Eleven anodes, 44 x 55 mm and 0.188 mm thick with their coats, alternate with ten cathodes, 42 x 53 mm and 0.152 mm thick, all centred on one vertical axis with an anode at top and bottom. Design what keeps the two kinds from touching while ions pass between them. The connecting ears leave from one 44 mm end of the stack, so that end must stay open. The finished stack goes into a cup that narrows to 46 x 60 mm, and may be 4.1 mm high before taping. It is dried at 80 °C, soaked in carbonate electrolyte and pressed at about 0.07 MPa. Should the cell overheat, ion flow ought to stop by itself. We build 20,000 stacks a year.

Separate sheets would mean 22 loose pieces to align in each stack. One continuous strip, folded over each electrode as it is laid, does the same job and is cut across only once. It is porous HDPE, 0.015 mm thick: safe at 80 °C, while its pores close near 130 °C.

The strip is 57 mm wide, so it stands 1 mm past the anodes at both open ends. Each fold passes about 0.1 mm from its sheet. On one side the folds go round the narrower cathodes and leave the anode edges bare, so the strip ends with a full turn round the stack that covers them. A 40 mm tail then lies across the top, where tape can hold it. The strip is about 1.05 m long, and the wrapped stack measures 44.4 x 57 x 4.0 mm.

The model, in build123d:

```python
"""Separator."""

from collections import namedtuple
from build123d import *

TAB_PITCH = 23
Electrode = namedtuple("Electrode", "count width length foil coat ear_x")
OVERHANG = 1  # of anode over cathode all round, and of separator over anode at its open ends
CATHODE = Electrode(10, 42, 53, 0.012, 0.07, -TAB_PITCH / 2)
ANODE = Electrode(CATHODE.count + 1, CATHODE.width + 2 * OVERHANG, CATHODE.length + 2 * OVERHANG, 0.008, 0.09, TAB_PITCH / 2)
SEPARATOR_W, SEPARATOR_T = ANODE.length + 2 * OVERHANG, 0.015
WRAP, FOLD_R = 0.04, 0.03  # room for the separator's outer turn, and the corners of its folds
FOLD_PLAY = 0.1  # from a sheet to its fold, and from there to the outer turn
TAIL = 40  # of the separator, across the top of the stack
STACK_W = ANODE.width + 4 * FOLD_PLAY


def separator_path():
    """The corners (x, z) of the strip's middle line: a fold close round each sheet, then once round the stack."""
    side, z = (STACK_W - SEPARATOR_T) / 2, WRAP + SEPARATOR_T / 2
    corners = [(-ANODE.width / 2, z)]
    for kind in [ANODE, CATHODE] * CATHODE.count + [ANODE]:
        x = (kind.width / 2 + FOLD_PLAY) * (1 if kind is ANODE else -1)
        corners += [(x, z), (x, z + kind.foil + 2 * kind.coat + SEPARATOR_T)]
        z = corners[-1][1]
    return corners + [(-side, z), (-side, SEPARATOR_T / 2), (side, SEPARATOR_T / 2), (side, z + WRAP), (side - TAIL, z + WRAP)]


corners = separator_path()
with BuildPart() as separator:
    with BuildLine(Plane.XZ):
        FilletPolyline(corners, radius=FOLD_R)
    with BuildSketch(Plane.YZ.offset(corners[0][0])), Locations((0, corners[0][1])):
        Rectangle(SEPARATOR_W, SEPARATOR_T)
    sweep()

result = separator.part
```
